Beside the motor of a pick-and-place head, two air filters and a signal board need a support. Take the centre of the motor's front face as zero, x to the rear, y sideways, z up. The motor is 28.2 square and runs to x = 45. Ahead of it the housing's flat underside lies at z = -14.5, with M2.5 threads at (-4.5, -8) and (-4.5, 8). The filters are 11.5 across and lie along x at y = 28 and 41.5, z = -3.5; cable ties 3 mm wide hold them at x = 39.5. On the other side the board's spacer needs a face at y = -30, with M2 screws at x = 28 and 35.5, z = -6.5. A finger may press down on the outer filter with 50 N, at x = 37. It is an indoor machine, 300 a year.

One strip of 2 mm S355 can do all of it, cut by laser, bent and zinc plated. A tongue 25 mm wide runs from the two screws back under the motor, 0.4 mm clear of it.

On the filters' side a 15 mm wide shelf steps up at 45 degrees to z = -9.25, so that both filters lie on it in line with their ports. Three 4 mm holes, one between them and one at either side, take the ties. On the other side an arm rises and curls over at 4 mm outside radius. Its outer leg hangs with its face at y = -30 and has the M2 threads for the board.

The finger's 50 N bends the shelf at its root with 50 × 28.5 / 10 = 142 MPa, and the tongue between its screw holes with 50 × 41.5 / 12.8 = 162 MPa, or about 215 with the twist. S355 yields at 355. Holes near the bends are drilled after bending, so that they stay round.

CAD program (FreeCAD, mm):

```python
"""Bracket."""

import FreeCAD as App
import Part
from FreeCAD import Vector
from math import cos, radians, sin

UNDERSIDE = -14.5
PORT_Z = -3.5
AIR_Y = 28
VACUUM_Y = 41.5
BRACKET_SCREWS = [(-4.5, -8), (-4.5, 8)]
REAR = Vector(1, 0, 0)
NEAR = Vector(0, -1, 0)
FILTER_D = 11.5
TIE_X = 39.5
SHEET_T, SHEET_R, TONGUE_END, TONGUE_HALF, SHEET_CORNER = 2, 2, -8.5, 12.5, 1
SHELF_X, SHELF_END, STEP_Y, STEP_ANGLE = (29.5, 44.5), 51, 13, 45
SHELF_TOP = PORT_Z - FILTER_D / 2
ARM_X, CREST_Y, CREST_Z, CREST_R, LEG_END = (25, 38.5), -26, -2.5, 4, -11
TIE_HOLE_D, TIE_HOLES_Y = 4, (AIR_Y - 5.5, (AIR_Y + VACUUM_Y) / 2, VACUUM_Y + 5.5)
BOARD_SCREWS_X = (28, 35.5)
BOARD_SCREWS_Z = -6.5
BRACKET_HOLE_D = 2.9


def turned(vector, angle):
    return App.Rotation(REAR, angle).multVec(vector)


def strip_section(start, heading, moves):
    """The section of a bent strip parallel to the YZ plane, from its middle line: lengths, and (angle, radius) for bends."""
    runs, sides = [], []
    for side in (1, -1):
        point, tangent = start + turned(heading, 90) * (side * SHEET_T / 2), heading
        run = []
        sides.append(point)
        for move in moves:
            if isinstance(move, tuple):
                angle, radius = move
                turn = 1 if angle > 0 else -1
                centre = point + turned(tangent, 90 * turn) * (radius - side * turn * SHEET_T / 2)
                arm = point - centre
                end = centre + turned(arm, angle)
                run.append(Part.Arc(point, centre + turned(arm, angle / 2), end).toShape())
                tangent = turned(tangent, angle)
            else:
                end = point + tangent * move
                run.append(Part.LineSegment(point, end).toShape())
            point = end
        sides.append(point)
        runs.append(run)
    start_edge = Part.LineSegment(sides[2], sides[0]).toShape()
    end_edge = Part.LineSegment(sides[1], sides[3]).toShape()
    return Part.Face(Part.Wire(runs[0] + [end_edge] + runs[1][::-1] + [start_edge]))


BEND_R, STEP = SHEET_R + SHEET_T / 2, radians(STEP_ANGLE)
STEP_L = (SHELF_TOP - UNDERSIDE - 2 * BEND_R * (1 - cos(STEP))) / sin(STEP)
SHELF_Y = STEP_Y + 2 * BEND_R * sin(STEP) + STEP_L * cos(STEP)
SHELF_MOVES = [STEP_Y, (STEP_ANGLE, BEND_R), STEP_L, (-STEP_ANGLE, BEND_R), SHELF_END - SHELF_Y]
ARM_MOVES = [-CREST_Y - CREST_R - SHEET_R, (-90, BEND_R), CREST_Z - UNDERSIDE - SHEET_R, (180, CREST_R - SHEET_T / 2), CREST_Z - LEG_END]

middle = UNDERSIDE - SHEET_T / 2

tongue = Part.makeBox(SHELF_X[1] - TONGUE_END, 2 * TONGUE_HALF, SHEET_T, Vector(TONGUE_END, -TONGUE_HALF, UNDERSIDE - SHEET_T))
tongue = tongue.makeFillet(SHEET_CORNER, [
    e for e in tongue.Edges
    if e.BoundBox.ZLength > SHEET_T / 2 and e.CenterOfMass.x < TONGUE_END + 0.01
])

shelf = strip_section(Vector(SHELF_X[0], 0, middle), Vector(0, 1, 0), SHELF_MOVES).extrude(REAR * (SHELF_X[1] - SHELF_X[0]))
shelf = shelf.makeFillet(SHEET_CORNER, [
    e for e in shelf.Edges
    if e.BoundBox.ZLength > SHEET_T / 2 and e.CenterOfMass.y > SHELF_END - 0.01
])

arm = strip_section(Vector(ARM_X[0], 0, middle), NEAR, ARM_MOVES).extrude(REAR * (ARM_X[1] - ARM_X[0]))

part = tongue.multiFuse([shelf, arm]).removeSplitter()

holes = [Part.makeCylinder(BRACKET_HOLE_D / 2, 3 * SHEET_T, Vector(x, y, UNDERSIDE - 2 * SHEET_T)) for x, y in BRACKET_SCREWS]
holes += [Part.makeCylinder(TIE_HOLE_D / 2, 3 * SHEET_T, Vector(TIE_X, y, SHELF_TOP - 1.5 * SHEET_T)) for y in TIE_HOLES_Y]
holes += [Part.makeCylinder(2 / 2, SHEET_T, Vector(x, CREST_Y - CREST_R + SHEET_T, BOARD_SCREWS_Z), NEAR) for x in BOARD_SCREWS_X]  # M2

result = part.cut(holes)
Part.show(result)
```
